- Connects a vacuum hose of 27 mm bore, coming down from above, to a pump's KF25 inlet.
- Datum: this part's flange face, which looks down. All heights are upward from it.
- The joint is to ISO 2861: flange 40 mm across, rim 3 mm, back taper 15°. A centring ring 26 mm across enters by 2.05 mm, and its O-ring seals on the face outside it.
- The joint's clamp is 55 mm across and reaches 6 mm up.
- The pump's bay ends 68 mm up.
- 4,000 needed a year.
- Loads: 1 bar from outside. The evacuated hose may also pull sideways at the top end with 0.1 N/mm² × 573 mm² = 57 N.
- The inside sees clean vacuum down to 0.007 mbar, at 10 to 40 °C; no oil, grease or loose coating.

This is a standard flange with a plain tube on it, all round one axis, so it is turned complete from 6061-T6 bar. There is no weld to leak, and the bare metal has no coating to shed into the vacuum.

The flange follows the KF25 sizes. Its recess, 26.2 mm across and 2.5 mm deep, centres the ring with 0.1 mm of play all round and leaves 0.45 mm beyond it, so that the ring's end doesn't bottom before the O-ring is squeezed.

The tube is 27 mm outside to suit the hose. The part is 31 mm long: 6 mm is lost to the clamp, and 25 mm remains for the hose. That uses less than half of the 68 mm of height. A 0.5 mm chamfer leads the hose on.

The bore is 24 mm, which leaves a 1.5 mm wall. The hose's 57 N, acting 26 mm above the flange's taper, bends it with about 2 MPa, and the outside pressure adds 0.1 × 27 / (2 × 1.5) = 0.9 MPa. Both are small for this alloy.

CAD program (build123d, mm):

```python
"""Hose adaptor."""

from math import radians, tan
from build123d import *

KF_D = 40
KF_RIM = 3
KF_TAPER = 15
KF_RECESS_D = 26.2
KF_RECESS = 2.5
NECK_D = 27
ADAPTOR_L = 31
ADAPTOR_BORE = 24


def turned(*profile):
    """A solid of revolution about z from (radius, z) corners."""
    with BuildPart() as solid:
        with BuildSketch(Plane.XZ):
            Polygon(*profile, align=None)
        revolve(axis=Axis.Z)
    return solid.part


def kf_flange(z, way):
    """(radius, z) corners of a KF25 flange from its recess round to its neck; way is where it faces."""
    back = KF_RIM + (KF_D - NECK_D) / 2 * tan(radians(KF_TAPER))
    return [(KF_RECESS_D / 2, z - way * KF_RECESS), (KF_RECESS_D / 2, z), (KF_D / 2, z), (KF_D / 2, z - way * KF_RIM), (NECK_D / 2, z - way * back)]


result = turned((ADAPTOR_BORE / 2, KF_RECESS), *kf_flange(0, -1), (NECK_D / 2, ADAPTOR_L - 0.5), (NECK_D / 2 - 0.5, ADAPTOR_L), (ADAPTOR_BORE / 2, ADAPTOR_L))
```
